Two parallel crossbars join the end plates of a swinging crank in a busway switch: one moves three contact carriers, the other an interlock hook, and one design serves both, 6,000 a year. The plates are 3 mm thick with their inner faces 151.2 mm apart, and the bar must not stand out beyond them; measured from the lower inner face, the carriers' hooks act at 35, 71 and 107 mm through slots 9.1 mm wide, while the driving fork and the interlock's 8.6 mm fork act within the first 5 mm. The bar slides in these greased slots with no more than about 1 mm of play, and if one pole's contacts weld, that pole alone holds it back with 190 N.

What matters here is bending, since a single welded pole can load the bar near the middle of a long span. I take 8 mm round bar, which leaves 1.1 mm of play in the hooks and 0.6 mm in the interlock's fork.

The middle hook is the worst place: 190 x 71 x 80 / 151 = 7,150 N·mm. On an 8 mm bar that is 142 MPa, even if the plates held its ends only loosely. A 6 mm bar would reach 337 MPa, almost the 355 at which S355 yields, and would rattle in the slots.

S355 also welds well, which a free-cutting steel doesn't. The bar is 155.2 mm long, so each end stops 1 mm below the plate's outer face. That hollow takes a plug weld, which can be dressed flush. With no shoulders, grooves or threads, the piece is simply sawn to length, and it is zinc-plated after welding.

The part in FreeCAD (millimetres):

```python
"""Bail rod. Its lower end is at z = 0, and the lower plate's inner face at z = 2."""

import FreeCAD as App
import Part
from FreeCAD import Vector

T = 1.5                                     # sheet, and its inside bend radius
HEIGHT = 170
LIP_GAP = 1
FRONT = T + LIP_GAP                         # the box's front edge
WALL_Z = HEIGHT / 2 - FRONT
INSIDE_Z = WALL_Z - T
FLOAT = 0.6
SUNK = 1                                    # rods and posts end so deep in their holes, for a plug weld
HOUSING_T = 3
FLOOR = HOUSING_T - INSIDE_Z
ROD_D = 8
CHEEK_T = 3
PIN_L = 4.5
CHEEKS = (FLOOR + FLOAT / 2, INSIDE_Z - PIN_L)      # their undersides; the bail hangs on the upper pin's head
ROD_L = CHEEKS[1] - CHEEKS[0] + CHEEK_T - 2 * SUNK
d = ROD_D
length = ROD_L

result = Part.makeCylinder(d / 2, length)
Part.show(result)
```
